Design the roller for the swivelling front caster of a household floor robot. It turns on a fixed 2.5 mm stainless pin, whose axis is 10 mm above the floor. The fork's cheeks stand 8.4 mm to each side of the roller's middle. The swivel axis is 8 mm ahead of the pin, and the head of its stem comes to 11.5 mm from the pin's axis at the nearest point.

The load is up to 13 N at 0.3 m/s, on tiles, wood and rugs, with turns on the spot. Expect grit, hair and damp, and no lubrication. One per robot, 60,000 a year.

With the pin 10 mm up, the roller must be 20 mm across. That leaves 1.5 mm to the stem's head. A width of 16 mm leaves 0.4 mm beside each cheek.

Acetal slides dry on a stainless pin and isn't harmed by damp. The bore is 2.7 mm, for 0.2 mm of play. The pressure is only 13 / (2.5 × 16) = 0.33 MPa, so no bearing or bush is needed.

The tread is crowned, falling 1.5 mm in radius to the edges. It touches the floor near its middle and scrubs less as the caster swivels.

A solid roller would sink as it cools in the mould. This one has a rim, a hub and a 2 mm web in the middle, open from both sides. It parts at the crown, so both halves draw straight off.

CAD program (OpenSCAD, mm):

```openscad
// Caster roller.

$fn = 96;

CASTER_D = 20;
CASTER_W = 16;
CASTER_PIN_D = 2.5;

w = CASTER_W / 2;
r = CASTER_D / 2;
bore = CASTER_PIN_D / 2 + 0.1;

crown = 1.5;                                // drop of the tread at its edges
crown_r = (w * w + crown * crown) / (2 * crown);
crown_a = asin(w / crown_r);
steps = 32;

// Crowned tread, from the lower edge to the upper one
tread = [
    for (i = [1 : steps - 1])
        let (a = crown_a * (2 * i / steps - 1))
        [r - crown_r + crown_r * cos(a), crown_r * sin(a)]
];

module roller() {
    rotate_extrude()
        polygon(concat(
            [[r - crown, -w]],
            tread,
            [
                [r - crown, w], [r - 3, w], [r - 3.1, 1],
                [3.1, 1], [3, w], [bore, w],
                [bore, -w], [3, -w], [3.1, -1],
                [r - 3.1, -1], [r - 3, -w]
            ]
        ));
}

roller();
```
